When a cryopump is emptied of its frozen gas, this part leads nitrogen from the purge valve to the cold arrays inside the radiation shield. All distances run from the end face of a 304 standpipe, on which the purge valve seats: the standpipe is closed there by 10 mm of metal with a 4.1 mm hole through it, its 12.7 mm bore beyond is shared with the roughing line and the gauge, and the shield's 1.5 mm floor, with an 11 mm hole on the same axis, begins at 300 mm. The part sees 1e-8 mbar, must not touch the shield, which runs near 80 K, and is needed 500 times a year.

A straight piece of drawn 304 tube does this, sawn to 315 mm and brazed into the standpipe's end. It is 4 mm outside with a 0.5 mm wall. In the shared bore it takes up 12.6 of 126.7 mm², so 90% stays open for roughing.

Its top sits 1 mm below the standpipe's face, clear of the purge valve's seat. Its other end is then 316 mm from that face, about 14 mm inside the shield, so the nitrogen comes out in the same space as the arrays and not in the gap outside the shield.

In the 11 mm hole it has 3.5 mm of clearance all round, and no heat is conducted from the warm standpipe to the shield. That clearance depends on the braze. The 0.1 mm of play over 9 mm of joint would let the tube lean 0.1 / 9 × 291 = 3.2 mm at the shield, so it has to be held straight while it is brazed.

The part in build123d (millimetres):

```python
"""Purge tube. z = 0 is its end inside the shield; its top, at z = 315, lies 1 mm below the standpipe's end face."""

from build123d import *

EDGE_BREAK = 0.4  # chamfer on the turned edges that a hand meets
PURGE_D = 4
PURGE_WALL = 0.5
PURGE_L = 315


def turned(*profile, broken=()):
    """A body of revolution about z, from (diameter, z) corners, of which the broken ones are chamfered."""
    with BuildPart() as body:
        with BuildSketch(Plane.XZ) as section:
            Polygon(*[(d / 2, z) for d, z in profile], align=None)
            for d, z in broken:
                chamfer(section.vertices().sort_by_distance((d / 2, z, 0))[0], EDGE_BREAK)
        revolve(axis=Axis.Z)
    return body.part


bore = PURGE_D - 2 * PURGE_WALL
outside = PURGE_D
length = PURGE_L

result = turned((bore, 0), (outside, 0), (outside, length), (bore, length))
```
